On a tracked seabed dredger, this piece carries one track's hydraulic travel unit at the rear of the track frame; eight are needed a year. Measured from the sprocket's axis and from the face on which the unit sits, the unit has a 200 mm pilot, a flange 270 mm across and ten M16 threads on a 236 mm circle, while the frame's inner side plate starts 360 mm ahead, 155 mm below to 150 mm above the axis and 20 to 35 mm inboard of the seat, and two level 15 mm stiffeners meet the seat's side from 236 to 360 mm ahead, their undersides 15 mm below and 65 mm above the axis. Driving, the chain pulls with up to 48 kN; a stone caught in it can press the track's recoil spring to its stop, where the chain's two runs together pull with 98 kN. Both pulls act 95 mm outboard of the seat. The torque peaks at 10 kNm, the track's shoes pass 228 mm from the axis, and all of it stands in seawater and sand.

The chain pulls beside the plate, not in its plane, so bending sets the thickness. If the stone is caught while driving forward, the lower run bears the 48 kN on top of its share of the 98, and the sprocket takes 146 kN. From the middle of a 35 mm plate the lever is 112 mm: 146 kN gives 16.4 kNm. Where the stiffeners begin the plate is about 268 mm high, and 268 × 35²/6 = 55,000 mm³ leaves 300 MPa. The pull itself adds 146,000/(268 × 35) = 16 MPa, and the torque, which bends the plate in its own plane, 10 kNm/(35 × 268²/6) = 24 MPa. That makes 340 MPa, against a yield of 345 MPa for S355 of this thickness, which is too little in hand. The plate must grow to 40 mm, inboard from the seat, with bolts 5 mm longer: the same sum then gives 270 MPa. Carrying on the frame's 15 mm would go past 355 MPa.

S355 plate is cut to shape and welds straight to the frame. Only the 200 mm pilot is bored, since it centres the unit; the ten bolt holes are 17.5 mm clearance holes on the 236 mm circle.

Round the axis the outline is an arc of 160 mm radius. That leaves 25 mm of width beyond the flange and stays 68 mm inside the shoes. From there it tapers to an end 240 mm high, which lies within the side plate's edge and leaves a ledge for welds above and below.

The model, in CadQuery:

```python
"""Motor plate."""

import math
import cadquery as cq

CLEAR = {3: 3.4, 4: 4.5, 6: 6.6, 8: 9, 10: 11, 12: 13.5, 16: 17.5, 20: 22, 24: 26}
TRAVEL_PILOT = 200
TRAVEL_CIRCLE = 236
TRAVEL_BOLTS = 10
MOTOR_PLATE_T = 35
MOTOR_PLATE_R = 160
MOTOR_PLATE_L = 360


def circle_of(d, count, start=0.5):
    """Points on a bolt circle; start is in pitches from the x axis."""
    return [(d / 2 * math.cos(math.tau * (k + start) / count), d / 2 * math.sin(math.tau * (k + start) / count)) for k in range(count)]


def tangent_point(x, y, r, side):
    """Where a line from (x, y) touches the circle r round the origin; side is 1 for the upper line, -1 for the lower."""
    angle = math.atan2(y, x) + side * math.acos(r / math.hypot(x, y))
    return r * math.cos(angle), r * math.sin(angle)


lower = (MOTOR_PLATE_L, -135)
upper = (MOTOR_PLATE_L, 105)

result = (
    cq.Workplane("XY")
    .moveTo(*tangent_point(*lower, MOTOR_PLATE_R, -1))
    .lineTo(*lower)
    .lineTo(*upper)
    .lineTo(*tangent_point(*upper, MOTOR_PLATE_R, 1))
    .threePointArc((-MOTOR_PLATE_R, 0), tangent_point(*lower, MOTOR_PLATE_R, -1))
    .close()
    .extrude(MOTOR_PLATE_T)
    .faces(">Z")
    .workplane(origin=(0, 0, 0))
    .hole(TRAVEL_PILOT)
    .faces(">Z")
    .workplane(origin=(0, 0, 0))
    .pushPoints(circle_of(TRAVEL_CIRCLE, TRAVEL_BOLTS))
    .hole(CLEAR[16])
)
```
